Eight overlapping leaves form the iris of a microscope condenser, which must open to 29 mm and close to 1.7 mm; that makes 160,000 leaves a year. Each leaf turns through 34.2 degrees on a 1.5 mm brass stud 23.2 mm from the light's axis, and is swung by a second stud which, with the iris open, lies on the same radius 20 degrees away; both are riveted to the leaf by 0.8 mm ends, with heads 0.35 mm high. The whole stack lies between a plate with a 29 mm opening and a slotted ring 1.6 mm above it, inside a 58 mm bore, and a finger moves it with about 0.3 N at the lever.

The 1.6 mm gap decides the thickness. Eight leaves of 0.1 mm, spaced 0.11 mm, with a rivet head above and below need 0.35 + 7 x 0.11 + 0.1 + 0.35 = 1.57 mm. Leaves this thin have to flex over each other, so they are stamped from spring steel, which returns flat. They are blackened against reflections.

The leaf is a curved band 7.5 mm wide. Its inner edge has a radius of 14.5 mm, so the open iris is a clean 29 mm circle. The swing shifts that arc by 2 x 23.2 x sin 17.1° = 13.65 mm and leaves 0.85 mm to the axis: a 1.7 mm opening.

The band spans 145 degrees between the centres of its rounded ends. At that length its tip always overlaps the plate and can't drop into the opening and catch.

A tab joins both stud holes to the band with 0.9 mm of metal round each. When closed, it still clears the 58 mm bore by 0.2 mm.

CAD program (CadQuery, mm):

```python
"""Iris leaf."""

from math import cos, radians, sin
import cadquery as cq


def polar(radius, angle):
    return radius * cos(radians(angle)), radius * sin(radians(angle))


LEAF_T = 0.1
APERTURE = 29
LEAF_W = 7.5
LEAF_ARC = (-5, 140)
PIVOT_R = 23.2
DRIVE_ANGLE = -20
RIVET_D = 0.8
LEAF_STUDS = [polar(PIVOT_R, a) for a in (0, DRIVE_ANGLE)]

middle = (APERTURE + LEAF_W) / 2
inner = middle - LEAF_W / 2
outer = middle + LEAF_W / 2
start, end = LEAF_ARC
mid_angle = (start + end) / 2

# Tab that carries the two studs
tab = (
    cq.Workplane("XY")
    .polyline([*LEAF_STUDS[::-1], polar(middle, -start), polar(middle, start)])
    .close()
    .offset2D(1.3, "arc")
    .extrude(LEAF_T)
)

# Curved blade with round ends
blade = (
    cq.Workplane("XY")
    .moveTo(*polar(outer, start))
    .threePointArc(polar(outer, mid_angle), polar(outer, end))
    .tangentArcPoint(polar(inner, end), relative=False)
    .threePointArc(polar(inner, mid_angle), polar(inner, start))
    .tangentArcPoint(polar(outer, start), relative=False)
    .close()
    .extrude(LEAF_T)
)

rivet_holes = (
    cq.Workplane("XY").pushPoints(LEAF_STUDS).circle(RIVET_D / 2).extrude(LEAF_T)
)

result = blade.union(tab).cut(rivet_holes)
```
